This part joins the output of a robot's wrist gear to the next link; 4,500 are needed a year. Take the link's face as z = 0, positive into the joint. The link has a Ø68 H8 bore, eight M3 threads on Ø76 from 22.5°, and a Ø3 dowel on that circle at 0°. In one link of three the bore narrows to Ø46 at z = -2.5. The gear bearing's inner ring, Ø47.96 and bored Ø16, ends at z = 4 with eight M5 threads on Ø36 from 0°; its fixed outer ring, Ø70, begins at z = 5.5. A Ø13.96 cable tube on the axis ends at z = -7 and must be locked after being set lengthwise. Grease must not escape past tube or bearing. A PTFE lip for a Ø82 track rubs between z = 0.8 and 3.3. Peak torque is 57 N·m and tilting reaches 91 N·m. Weight here loads the whole arm.

Weight decides the material: in 7075-T6 the piece is about 150 g lighter than in steel. It is turned in two chuckings, and hard anodised so that the PTFE lip has a hard track.

The torque asks 57 / (0.038 × 8 × 0.15) = 1,250 N of clamping from each M3, and tilting adds about 600 N on the worst one.

The disc is Ø82 and 5 mm thick, which leaves 0.5 mm to the fixed ring. The M3 heads, Ø5.5, stand on the disc and turn round that ring with a gap of only 0.25 mm. A screw can sit 0.2 mm inward in its Ø3.4 hole, and a knurled head, up to Ø5.68, would then rub. So the M3 screws must have plain heads, and once they are tight a 0.05 mm feeler must pass between each head and the ring before the joint is closed. A Ø48 recess, 1 mm deep, centres the bearing's inner ring. On the other face a Ø67.94 pilot, 2 mm long, enters the link.

The M5 heads sit on the pilot's face. Between them a Ø24 boss reaches z = -7, with two M3 threads at right angles for set screws that lock the tube. One O-ring groove surrounds the tube, and another lies in the recess against the bearing.

The part in build123d (millimetres):

```python
"""Wrist output flange."""

from dataclasses import dataclass
from math import cos, hypot, radians, sin
from build123d import *

LEAD = 0.5
GROOVE = {1: (1.3, 0.75), 1.5: (2, 1.15)}  # width and depth for an O-ring of each cord: squeezed by a quarter, filled to 80%
PITCH = {2: 0.4, 2.5: 0.45, 3: 0.5, 4: 0.7, 5: 0.8, 6: 1, 8: 1.25, 12: 1, 20: 1.5}  # ISO 261; M12 and M20 fine
CLEAR = {2: 2.4, 2.5: 2.9, 3: 3.4, 4: 4.5, 5: 5.5, 6: 6.6, 8: 9}  # ISO 273
JOINT_SIZES = dict(
    name=("Large", "Elbow", "Wrist"),
    shell=(150, 112, 88),
    to_port=(103, 86, 57),  # output face to the port's axis
    to_cap=(84, 64, 58),  # port's axis to the top of the cap
    port=(87, 66, 57),  # joint axis to the port's face
    port_root=(143, 106, 84),  # the port's diameter at the joint axis
    blend=(9, 7, 11),
    cap=(130, 95, 76),
    rim_circle=(141, 105, 82),
    rim_screw=((3, 8), (2.5, 6), (2, 6)),  # screws and dowels: size, length
    rim_edge=(1.2, 0.8, 0.7),
    cap_play=(1.1, 0.9, 0.5),
    # Inside of the housing
    wall=(5.5, 4.5, 3.5),
    bore=(142, 106, 83.5),
    mouth=(132, 98, 76),
    mouth_ring=(11, 9, 6),
    port_ring=(12, 10, 8),
    ledge=(8, 6, 5),
    ledge_circle=(121, 90, 70),
    ledge_screw=((6, 20), (4, 14), (3, 12)),
    count=(12, 12, 8),  # screws in the ledge, and in the output flange
    # Output flange and cable tube
    flange=(10, 6, 5),
    pilot=((110, 3), (84, 2.5), (68, 2)),  # diameter, depth
    pilot_play=(0.12, 0.1, 0.06),
    output_circle=(126, 95, 76),
    output_screw=((6, 20), (4, 14), (3, 12)),
    dowel=((5, 16), (4, 12), (3, 10)),
    gap_seal=((140, 145, 4), (104, 108, 3), (82, 85, 2.5)),  # track, outside, width
    cord=(2, 1.5, 1.5),  # of the O-ring under the cap
    tube=((20, 24), (16, 19), (12, 14)),  # bore, outside
    tube_seal=((26.5, 2), (21.5, 2), (16, 1.5)),  # outside, width
    # Crossed roller bearing
    cross=((26, 138, 22.5), (20, 85, 18.5), (16, 70, 16.5)),  # bore, outside, width
    rollers=(98, 61, 49),  # their pitch circle; the bearings bear tilting moments of 590, 156 and 91 N m
    nose=(80, 60, 48),
    hub_circle=(62, 46, 36),
    hub_screw=((8, 25), (6, 16), (5, 12)),
    # Strain wave gear
    gear=("size 32", "size 25", "size 20 short cup"),
    ratio=(120, 100, 100),
    cup=((82, 42), (62, 34), (50, 14)),  # this and the next pairs: diameter, length
    spline=((110, 14), (85, 10), (70, 6)),
    spigot=(90, 67, 55),
    case=((86, 112), (67, 85), (55, 70)),  # bore at the bearing, outside
    boss=((54, 4), (42, 3), (33, 2.5)),
    clamp_ring=(2, 1.5, 1.5),
    cup_circle=(40, 30, 24),
    cup_screw=((8, 16), (6, 12), (4, 10)),
    stack_circle=(100, 75, 62),
    stack_screw=((5, 45), (4, 50), (3, 30)),
    wave=((14, 3.2), (11, 3.2), (5, 1.7)),  # width, web
    wave_circle=(33, 28, 20.5),
    wave_screw=((3, 10), (3, 10), (2.5, 6)),
    # Motor, brake, encoders and board
    body=(110, 82, 63),
    lugs=((134, 1.5), (103, 1), (80, 11)),  # over the lugs, half the arc between them
    stator=((56, 94, 30, 5), (42, 70, 23, 4), (30, 50, 14, 3)),  # bore, outside, stack, end turns
    shaft=((44, 38, 34.8, 31, 30), (38, 30, 24.8, 23, 22),
           (27, 22, 19.8, 18, 17)),  # collar, rotor seat, brake seat, its flats, encoder seat
    front=(("6808", 40, 52, 7), ("6707", 35, 44, 5), ("6705", 25, 32, 4)),
    rear=(("6707", 35, 44, 5), ("6705", 25, 32, 4), ("6704", 20, 27, 4)),
    steady=(("6705", 25, 32, 4), ("6704", 20, 27, 4), ("6702", 15, 21, 4)),  # carries the cable tube beside its encoder ring
    retainer=((33.9, 40, 0.8), (24.2, 28.5, 0.5), (19.3, 23.2, 0.5)),  # groove, outside, thickness
    wave_washer=((46, 0.4, 5), (39, 0.3, 5), (28, 0.25, 4)),  # bore, thickness, waves: preloads of 80, 45 and 23 N
    lip_seal=((52, 5), (42, 4), (32, 4)),
    plate=(8, 5, 5.5),
    post_circle=(102, 76, 56.5),
    plate_screw=((3, 14), (3, 10), (3, 10)),
    carrier_screw=((3, 40), (3, 30), (3, 30)),
    brake=((84, 16), (64, 12), (50, 11)),
    brake_circle=(74, 56, 44),
    brake_screw=((4, 20), (3, 16), (2.5, 16)),
    rings=((56, 40), (46, 34), (38, 28)),  # encoder rings of motor and output
    shim=(42, 30, 24),  # DIN 988: outside
    board=((124, 22), (94, 18), (74, 15)),  # outside, cable hole
    power_plug=(("XT60", 14, 11), ("XT30", 10, 9), ("XT30", 10, 6)),  # kind, length, bend behind it
    motor_plug=("MR60", "MR30", "MR30"),
    motor_wire=("AWG14", "AWG16", "AWG22"),
    bridge=((-24.5, 26), (-19.5, 15), (-15, 13)),  # middle of the six power transistors
    gap_pad=((12, 36), (8, 36), (6, 24)),
    encoder_row=(-2, -8, -2),  # y of the encoders' socket
    lead_lengths=((75, 60, 45), (55, 50, 40), (50, 50, 34)),  # motor, brake, encoders
    side_tails=((35, 54), (29, 45), (26, 44)),  # from the tie to the power plug and to the bus plug
    centre_tails=((33, 30), (29, 29), (22, 26)),
    # Ratings, with gears that pass 75% of the motor's torque, less the drag of seals and bearings
    motor=((3.7, 17.5), (1.85, 11), (0.5, 3)),  # N m, A; at full speed each winding induces 44 V or less
    trunk_amps=(10.5, 5, 4),  # lasting current that passes on to the next joint
    trunk_fuse=(None, 6.3, 5),  # A, slow; after a Large joint the wire still bears the breaker's current
    holds=(4.5, 2, 0.5),  # N m of the brake
    # The lasting torque is the lesser of what the motor gives (315, 132 and 34 N m) and the gear bears as a mean (281, 140 and 34).
    torque=((281, 459), (132, 200), (34, 57)),  # N m at the joint, lasting and peak
    speed=(120, 180, 180),  # degrees a second
)
RIM = 4
HUB_COUNT = 8
NOSE, SPIGOT, WAVE_PILOT, RUNNING = 1, 1.5, 0.8, 0.5  # pilot depths, and the gap to what turns
HUB_CORD = 1.5
HUB_SEAL_LAND = 2
SHOULDER = 0.8
WAVE_WASHER_FITTED = 1
PCB = 1.6
SPACER = 3
RING_HEIGHT = 5
AIR_GAP = 0.5
READ_HEAD = 0.7
SHIM = 0.5  # under the motor's ring; chosen for each drive from 0 to 1 in steps of 0.1, to give the air gap
DECK = 3
CARRIER_PILOT = 1
TUBE_BOSS = 5


class JointSize:
    """One column of JOINT_SIZES, and the heights that follow from stacking its parts."""

    def __init__(self, column):
        vars(self).update({key: sizes[column] for key, sizes in JOINT_SIZES.items()})
        self.end_z = self.to_port + self.to_cap - RIM
        self.cross_z = self.flange - NOSE
        self.gear_z = self.cross_z + self.cross[2]
        self.motor_z = self.gear_z + self.cup[1]
        self.spline_z = self.motor_z - self.spline[1]
        self.shaft_z = self.motor_z - RUNNING - WAVE_PILOT
        self.seal_z = self.motor_z + SPIGOT + 0.2
        self.front_z = self.seal_z + self.lip_seal[1] + SHOULDER + WAVE_WASHER_FITTED
        self.floor_z = self.front_z + self.front[3]
        self.stack_z = self.floor_z + RUNNING + self.stator[3]
        self.rear_z = self.stack_z + self.stator[2] + self.stator[3] + RUNNING
        self.plate_z = self.rear_z + SPIGOT
        self.brake_z = self.rear_z + self.plate
        self.locating_z = self.brake_z - self.rear[3]
        self.post_z = self.brake_z - CARRIER_PILOT
        self.flats_z = self.brake_z + 1.5
        self.shim_z = self.brake_z + self.brake[1] + RUNNING
        self.ring_z = self.shim_z + SHIM
        self.reader_z = self.ring_z + RING_HEIGHT + AIR_GAP + READ_HEAD
        self.deck_z = self.reader_z + PCB + DECK
        self.steady_z = self.deck_z - SHOULDER - self.steady[3]
        self.board_z = self.deck_z + SPACER
        self.tube_z = -self.pilot[1] - TUBE_BOSS
        self.shaft_bore = self.tube[1] + 1
        self.hub_seal = self.cross[0] + 2 * HUB_SEAL_LAND
        self.flanged = self.cross[1] > self.case[1]  # a bearing larger than the gear has its own circle of screws
        self.carrier_bore = self.brake[0] + 0.8
        self.slim = self.body - 0.6  # what passes through the housing's ledge


LARGE, ELBOW, WRIST = SIZES = [JointSize(column) for column in range(3)]
DOWN = (Align.CENTER, Align.CENTER, Align.MAX)


def polar(radius, angle):
    return radius * cos(radians(angle)), radius * sin(radians(angle))


def circle(diameter, count, first=None):
    """Places evenly spaced on a circle, half a step from +x unless the first angle is given."""
    return [polar(diameter / 2, (180 / count if first is None else first) + k * 360 / count) for k in range(count)]


def half_section(*corners):
    """Points (radius, z) of a turned piece from corners (diameter, z) or (diameter, z, chamfer)."""
    points = []
    for k, (d, z, *edge) in enumerate(corners):
        if not edge:
            points.append((d / 2, z))
            continue
        for other in (corners[k - 1], corners[(k + 1) % len(corners)]):
            share = edge[0] / hypot((other[0] - d) / 2, other[1] - z)
            points.append((d / 2 + share * (other[0] - d) / 2, z + share * (other[1] - z)))
    return points


def turn(points, mode=Mode.ADD, about=Plane.XY):
    """Revolves a half section about a plane's z axis, in the part that is being built."""
    with BuildSketch(Plane(about.origin, -about.x_dir, about.y_dir)) as half:
        Polygon(*points, align=None)
    revolve(half.sketch, Axis(about.origin, about.z_dir), mode=mode)


def ring(bore, outside, low, high):
    return half_section((bore, low), (outside, low), (outside, high), (bore, high))


def above(z):
    return Plane.XY.offset(z)


@dataclass
class Holes:
    """Like holes that go into a face. A tapped hole has its thread's diameter and depth."""

    name: str
    face: Plane
    at: list
    d: float
    depth: float
    kind: str = "plain"  # or tapped, reamed, flat
    through: bool = True
    head: tuple = None  # counterbore: diameter, depth

    @property
    def drilled(self):
        """Diameter and depth of the drilled hole."""
        if self.kind == "tapped":
            return round((self.d - PITCH[self.d]) * 20) / 20, self.depth + 3 * PITCH[self.d] * (not self.through)
        if self.kind == "reamed":
            return self.d - 0.2, self.depth + (not self.through)
        return self.d, self.depth

    def seats(self, lift=0):
        """Where the heads of the screws bear."""
        return [Location(self.face) * Pos(x, y, lift - (self.head[1] if self.head else 0)) for x, y in self.at]

    def threads(self):
        return [{"male": False, "d": self.d, "pitch": PITCH[self.d], "from": list(seat.position),
                 "to": list((seat * Pos(0, 0, -self.depth)).position)} for seat in self.seats()]


def drill(*patterns):
    """Cuts patterns of holes in the part that is being built."""
    for holes in patterns:
        with Locations(*[Location(holes.face) * Pos(x, y) for x, y in holes.at]):
            Cylinder(holes.d / 2, holes.depth, align=DOWN, mode=Mode.SUBTRACT)
            if holes.drilled[1] > holes.depth:
                Cylinder(holes.drilled[0] / 2, holes.drilled[1], align=DOWN, mode=Mode.SUBTRACT)
            if holes.head:
                Cylinder(holes.head[0] / 2, holes.head[1], align=DOWN, mode=Mode.SUBTRACT)


def turned_piece(points, *patterns, grooves=()):
    """A piece that is a revolved section with grooves and holes."""
    with BuildPart() as piece:
        turn(points)
        for groove in grooves:
            turn(groove, Mode.SUBTRACT)
        drill(*patterns)
    return piece.part


def face_groove(bore, cord, z, way):
    """An O-ring's groove in the face at z; it goes up if way is 1, down if -1."""
    width, depth = GROOVE[cord]
    return ring(bore, bore + 2 * width, *sorted((z, z + way * depth)))


def output_flange_grooves(j):
    """One O-ring seals round the cable tube, one against the bearing's inner ring."""
    width, depth = GROOVE[HUB_CORD]
    return ring(j.tube[1], j.tube[1] + 2 * depth, 0, width), face_groove(j.hub_seal, HUB_CORD, j.cross_z, -1)


def output_flange_section(j):
    """Its rim is the gap seal's track, and its boss holds the cable tube."""
    (pilot, depth), track, boss = j.pilot, j.gap_seal[0], j.tube[1] + 2 * TUBE_BOSS
    return half_section((j.tube[1], j.tube_z, LEAD), (boss, j.tube_z, LEAD), (boss, -depth), (pilot - j.pilot_play, -depth, LEAD),
                        (pilot - j.pilot_play, 0), (track, 0, 0.3), (track, j.flange, LEAD), (j.nose, j.flange, 0.3),
                        (j.nose, j.cross_z), (j.tube[1], j.cross_z, LEAD))


def radial_threads(size, bore, outside, z, first):
    """Two threads at right angles, for set screws that bear on what lies in the bore."""
    return [Holes("set screw", Plane((*polar(outside / 2, angle), z), (0, 0, 1), (*polar(1, angle), 0)), [(0, 0)], size,
                  (outside - bore) / 2 + 0.2, "tapped") for angle in (first, first + 90)]


def boss_threads(j):
    return radial_threads(3, j.tube[1], j.tube[1] + 2 * TUBE_BOSS, j.tube_z + TUBE_BOSS / 2, 180 / HUB_COUNT)


def output_flange_holes(j):
    return [
        Holes("output screws", above(j.flange), circle(j.output_circle, j.count), CLEAR[j.output_screw[0]], j.flange),
        Holes("hub screws", above(j.cross_z), circle(j.hub_circle, HUB_COUNT, 0), CLEAR[j.hub_screw[0]], j.cross_z + j.pilot[1]),
        Holes("dowel", above(j.flange), [(j.output_circle / 2, 0)], j.dowel[0], j.flange, "reamed"),
    ]


j = WRIST

result = turned_piece(output_flange_section(j), *output_flange_holes(j), *boss_threads(j), grooves=output_flange_grooves(j))
```
